A flameproof battery box, mounted in a robot's hull, is a U-shaped steel trough closed at each end by one of these parts. The trough measures 232 mm wide and 172 mm high outside, with 9.53 mm walls and 21.5 mm outer corner radii at the bottom; a flat rim is welded across the top at 172 mm. The end must hold an internal explosion of 8 bar without opening a gap, and no cable passes through it. The shop needs 200 a year.

With no cable entry to make room for, a plain flat plate does the job. Its outline follows the trough's outside, 232 × 172 mm with the two lower corners at 21.5 mm, so the joint can be welded all round from outside and nothing projects.

The trough's own gauge, 9.53 mm, is enough for the pressure. The free field is about 213 × 162 mm, held on all four sides by trough and rim. For a clamped plate of that shape the edge stress is about 0.41 × 0.8 MPa × (162/9.53)² = 95 MPa. That is well under the 235 MPa yield of S235, and the weld joins plates of equal thickness.

Laser cutting gives the whole shape in one step, with no bends and no holes. S235 matches the trough for welding. The same plate fits either end, since it is symmetrical.

CAD program (CadQuery, mm):

```python
"""Battery end."""

import cadquery as cq

T_RIM = 9.53
BATTERY_BOX = (320, 232, 172)
BATTERY_WALL = (T_RIM, 12)

size = BATTERY_BOX
wall = BATTERY_WALL

piece = (
    cq.Workplane("XY")
    .box(T_RIM, size[1], size[2], centered=(False, True, False))
    .faces("<Z")
    .edges("|X")
    .fillet(sum(wall))
)

result = piece
```
